The forearm of a small robot links elbow and wrist and hides the wiring. At the elbow it receives a spigot 70 mm in diameter and 13 mm long, with eight radial M4 screws 6.5 mm from the mouth and a 4 mm dowel; the joint there is 94 mm across. Taking the elbow axis and the mouth's plane as datum, the wrist housing's face lies 196 mm out, on a line 58 mm from that plane and square to the elbow axis. That housing is 66 mm across and has a socket 45 mm wide and 13 mm deep, with six radial M3 screws and a dowel, clocked 45° about the line. Three leads pass from elbow to wrist without a sharp turn. The elbow's peak torque is 80 N m, the wrist's 28 N m. 80 a year, wiped with disinfectant.

The part turns a right angle, tapers and is hollow throughout. Milling that cavity from solid is awkward, while a sand casting needs just one core, so I choose A356 and machine only the two fits and their holes. Left at that, the outside would be bare, rough sand casting, which holds dirt and which alkaline or chlorine disinfectants attack. So I have it ground smooth and powder coated, 0.06 to 0.1 mm thick, with the fits, the socket's floor, the spigot's end, the countersinks, threads and dowel holes masked. The wrist's shoulder stands back by 0.2 mm, so under its coat at least 0.1 mm stays free and the spigot's end still bears.

The centre line bends at 46 mm radius, which gives the leads an easy way. From 88 mm at the elbow the tube narrows to about 55 mm, then widens to 66 mm to meet the wrist housing. Walls are nominally 5 mm or more, so the metal fills the mould.

At the slimmest part, 55 mm outside and 44 mm inside, the section modulus is about 9,600 mm³; 80 N m gives 8 MPa. Stiffness and casting set the wall, not strength.

The wrist spigot's bore is only 28 mm, which leaves 8.5 mm of wall for the M3 threads. Its dowel is clocked 45° as the wrist needs.

CAD program (build123d, mm):

```python
"""Forearm."""
# Finish: outside ground smooth and powder coated, 0.06 to 0.1 thick; fits, socket's floor, spigot's end, countersinks, threads and dowel holes masked

from functools import cache
from math import cos, radians, sin, tan
from types import SimpleNamespace as Sizes
from build123d import *

PITCH = {2: 0.4, 3: 0.5, 4: 0.7, 5: 0.8, 6: 1, 8: 1.25, 10: 1, 12: 1.75, 13: 0.75, 16: 1.5, 18: 1, 22: 1.5}  # M10 and from M13 on, fine threads
CLEARANCE = {2: 2.4, 3: 3.4, 4: 4.5, 5: 5.5, 6: 6.6, 8: 9, 12: 13}
SUNK_HEAD = 2.24  # ISO 10642, times the thread
LINK_GRIP = 0.03  # interference of a link's spigot in its socket
LINK_DOWEL_PLAY = 0.06  # of the dowel in the socket's floor, so that the spigot alone centres the link
DOWEL = (4, 10)
RELIEF = 0.2  # a link's shoulder stands back, so that only the spigot's end bears
LEAD = 0.5  # lead-in chamfer
FOREARM = 246
ELBOW_OFFSET = 58
WRIST_CLOCK = 45  # the wrist housing, and so the spigot's dowel, is turned by this angle about the forearm, from y toward z
LARGE = Sizes(
    name="Large", barrel=94, end=116, port=88, port_z=66, port_x=58, spigot=70, spigot_bore=28, screws=8, screw=4,
    seal=78, ring_bore=72, ring_circle=86, roller=(50, 80, 13), shoulder=62, hub_circle=40, hub_seat=-2, hub_dowel=20,
    gear=20, cup=(16, 31.6, 3, 29), cup_circle=24, cup_screw=(5, 12), spline=(51.2, 70, 7.5), spline_circle=62, spline_screw=16, gear_screws=16,
    bearing="6804", ball=(20, 32, 7), inner_ring=23.8, collar=24, shaft_seal=(32, 4), motor_z=63.5, stator=(43, 70, 24), rotor=(23, 42, 18),
    shaft_end=19, nut=18, shaft_bore=15, tube=14, tube_bore=12.5, tube_seal=(20, 3), rear_bore=88, rear_z=88, rear_circle=78, brake=56, brake_hub=28, slot_floor=37.5, board=82,
    motor="0.9 N m 300 W", brake_torque="1 N m", preload=120, core=2.2, phase=1.8, grams=dict(roller=(120, 150), spline=110, cup=45, wave=90, stator=320, rotor=100, brake=(190, 35)))
SMALL = Sizes(
    name="Small", barrel=70, end=93.5, port=66, port_z=56, port_x=50, spigot=45, spigot_bore=13, screws=6, screw=3,
    seal=52, ring_bore=50, ring_circle=62, roller=(40, 56, 8), shoulder=44, hub_circle=24, hub_seat=-4, hub_dowel=15,
    gear=14, cup=(11, 23, 2.4, 23.5), cup_circle=17, cup_screw=(4, 8), spline=(36.2, 50, 6), spline_circle=44, spline_screw=12, gear_screws=8,
    bearing="6802", ball=(15, 24, 5), inner_ring=17.9, collar=18, shaft_seal=(24, 3), motor_z=50, stator=(30, 50, 16), rotor=(17.5, 29, 10),
    shaft_end=14, nut=13, shaft_bore=10.5, tube=9.5, tube_bore=8.4, tube_seal=(15.9, 3.2), rear_bore=64, rear_z=67, rear_circle=57, brake=42, brake_hub=22, slot_floor=27.5, board=59,
    motor="0.2 N m 80 W", brake_torque="0.3 N m", preload=60, core=1.5, phase=1.3, grams=dict(roller=(30, 35), spline=42, cup=18, wave=35, stator=110, rotor=30, brake=(95, 18)))
SOCKET_DEPTH, RADIAL_AT, RADIAL_SINK, DOWEL_INSET = 13, 6.5, 0.25, 3.5
LARGE.plugs = dict(power_tube=(0, -13, 90, 2), power_port=(31.5, -10.5, 270, 2), motor=(-16, 30.5, 180, 3))
SMALL.plugs = dict(power_tube=(0, -9, 90, 2), power_port=(24, -10, 270, 2), motor=(-10.5, 24.2, 180, 3))
BEND_R = 46
FOREARM_FACE = FOREARM - SMALL.port_x
FOREARM_SHOULDER = FOREARM_FACE - RELIEF
FOREARM_BEND = ((0, 44, 27), (22.5, 43, 31), (45, 41, 34), (67.5, 38.5, 33), (90, 36, 31))
FOREARM_TUBE = ((BEND_R, 36, 31), (72, 32, 27), (98, 29, 24), (124, 27.5, 22), (148, 28, 19.5), (172, 30, 17), (FOREARM_SHOULDER, 33, 14))
UP, DOWN = Vector(0, 0, 1), Vector(0, 0, -1)


def polar(r, angle, z=0.0):
    return Vector(r * cos(radians(angle)), r * sin(radians(angle)), z)


def spaced(count, first=0.0):
    return [first + k * 360 / count for k in range(count)]


def upward(face):
    return face if face.normal_at().Z > 0 else -face


def rounded(corners):
    """A face through corners (x, y), or (x, y, size): a radius if positive, a chamfer if negative."""
    edges, ends = [], []
    for before, corner, after in zip(corners[-1:] + corners[:-1], corners, corners[1:] + corners[:1]):
        at, size = Vector(*corner[:2]), corner[2] if len(corner) > 2 else 0
        u, v = ((Vector(*other[:2]) - at).normalized() for other in (before, after))
        half = radians(u.get_angle(v)) / 2
        reach = size / tan(half) if size > 0 else -size
        ends.append((at + u * reach, at + (u + v).normalized() * (size / sin(half) - size) if size > 0 else None, at + v * reach))
    for (start, middle, end), following in zip(ends, ends[1:] + ends[:1]):
        if (end - start).length > 1e-6:
            edges.append(Edge.make_line(start, end) if middle is None else Edge.make_three_point_arc(start, middle, end))
        if (following[0] - end).length > 1e-6:
            edges.append(Edge.make_line(end, following[0]))
    return upward(Face(Wire(edges)))


def turned(section):
    """Revolves a half section, drawn as (radius, z), about the z axis."""
    return revolve(Plane.XZ * section, Axis.Z)


def ring_section(bore, outside, z0, z1, edge=0.0):
    return rounded([(bore / 2, z0), (outside / 2, z0, -edge), (outside / 2, z1, -edge), (bore / 2, z1)])


def hole(at, along, d, depth, kind="through", sink=None, cone=None, unreamed=1):
    """kind: through, blind, reamed (blind), tapped (blind) or tapped through. sink: a counterbore (d, depth); cone: a countersink's diameter."""
    core = d - PITCH[d] if "tapped" in kind else d - 0.2 if kind == "reamed" else d
    drilled = depth + 1.6 * PITCH[d] if kind == "tapped" else depth + unreamed if kind == "reamed" else depth
    return Sizes(at=Vector(at), along=Vector(along), d=d, depth=depth, kind=kind, sink=sink, cone=cone, core=core, drilled=drilled)


def drill(holes):
    """Takes the holes out of the part that is being built."""
    tools = []
    for h in holes:
        r, point = h.d / 2, h.core / 2 / tan(radians(59))
        mouth = [(h.sink[0] / 2, 0), (h.sink[0] / 2, h.sink[1]), (r, h.sink[1])] if h.sink else [(h.cone / 2, 0), (r, h.cone / 2 - r)] if h.cone else [(r, 0)]
        foot = [(0, h.depth)] if "through" in h.kind else [(0, h.depth + point)] if h.kind == "blind" else [(h.core / 2, h.depth), (h.core / 2, h.drilled), (0, h.drilled + point)]
        section = Plane.XZ * rounded([(0, 0), *mouth, (r, h.depth), *foot])
        tools.append(Plane(h.at, z_dir=h.along) * Solid.revolve(section, 360, Axis.Z))
    add(tools, mode=Mode.SUBTRACT)


def radial_angles(m):
    return spaced(m.screws, 180 / m.screws)


def placed(plane, holes):
    return [Sizes(**{**vars(h), "at": plane.from_local_coords(h.at), "along": plane.from_local_coords(h.along) - plane.origin}) for h in holes]


def spigot_r(m):
    return (m.spigot + LINK_GRIP) / 2


def dowel_at(m):
    return Vector(m.spigot / 2 - DOWEL_INSET, 0, -SOCKET_DEPTH)


def socket_screw_holes(m, outside):
    return [hole(polar(outside / 2, a, -RADIAL_AT), -polar(1, a), CLEARANCE[m.screw], (outside - m.spigot) / 2 + 1, cone=SUNK_HEAD * m.screw + 2 * RADIAL_SINK) for a in radial_angles(m)]


def socket_dowel_hole(m):
    return [hole(dowel_at(m), DOWN, DOWEL[0] + LINK_DOWEL_PLAY, DOWEL[1] / 2 + 0.5, "reamed")]


def socket_section(m):
    return rounded([(0, -SOCKET_DEPTH), (m.spigot / 2, -SOCKET_DEPTH), (m.spigot / 2, -LEAD), (m.spigot / 2 + LEAD, 0), (0, 0)])


def spigot_screw_holes(m, bore=None):
    depth, kind = ((m.spigot - bore) / 2 + 0.5, "tapped through") if bore else (2.25 * m.screw, "tapped")
    return [hole(polar(spigot_r(m), a, -RADIAL_AT), -polar(1, a), m.screw, depth, kind) for a in radial_angles(m)]


def spigot_dowel_hole(m):
    return [hole(dowel_at(m), UP, DOWEL[0], DOWEL[1] / 2, "reamed")]


WRIST_END = Plane((FOREARM_FACE, 0, -ELBOW_OFFSET), x_dir=(0, cos(radians(WRIST_CLOCK)), sin(radians(WRIST_CLOCK))), z_dir=(-1, 0, 0))
ELBOW_END = Plane((0, 0, 0), x_dir=(-1, 0, 0), z_dir=(0, 0, 1))  # the dowel sits on the outer side of the bend
WRIST_BORE = 2 * FOREARM_TUBE[-1][2]


@cache
def forearm_body(inner):
    """Bend and tapered tube, from the elbow's socket to the wrist's shoulder; or the room in them."""
    start = BEND_R - ELBOW_OFFSET
    bend = [(Plane((BEND_R * (1 - cos(radians(a))), 0, start - BEND_R * sin(radians(a))), x_dir=(0, 1, 0), z_dir=(sin(radians(a)), 0, -cos(radians(a)))), radii) for a, *radii in FOREARM_BEND]
    tube = [(Plane((x, 0, -ELBOW_OFFSET), x_dir=(0, 1, 0), z_dir=(1, 0, 0)), radii) for x, *radii in FOREARM_TUBE]
    first, second = (Solid.make_loft([Wire.make_circle(radii[inner], plane) for plane, radii in stations]) for stations in (bend, tube))
    return first + second


def forearm_holes():
    return socket_screw_holes(LARGE, LARGE.port) + placed(WRIST_END, spigot_screw_holes(SMALL, WRIST_BORE))


spigot = rounded([(0, RELIEF), (spigot_r(SMALL), RELIEF), (spigot_r(SMALL), -SOCKET_DEPTH, -LEAD), (0, -SOCKET_DEPTH)])
with BuildPart() as part:
    add(forearm_body(False))
    turned(ring_section(0, LARGE.port, BEND_R - ELBOW_OFFSET, 0))
    add(WRIST_END * Solid.revolve(Plane.XZ * spigot, 360, Axis.Z))
    revolve(Plane.XZ * socket_section(LARGE), Axis.Z, mode=Mode.SUBTRACT)
    add(forearm_body(True), mode=Mode.SUBTRACT)
    with BuildSketch(WRIST_END.offset(RELIEF)):
        Circle(WRIST_BORE / 2)
    extrude(amount=-SOCKET_DEPTH - RELIEF, mode=Mode.SUBTRACT)
    drill(forearm_holes() + placed(ELBOW_END, socket_dowel_hole(LARGE)) + placed(WRIST_END, spigot_dowel_hole(SMALL)))

result = part.part
```
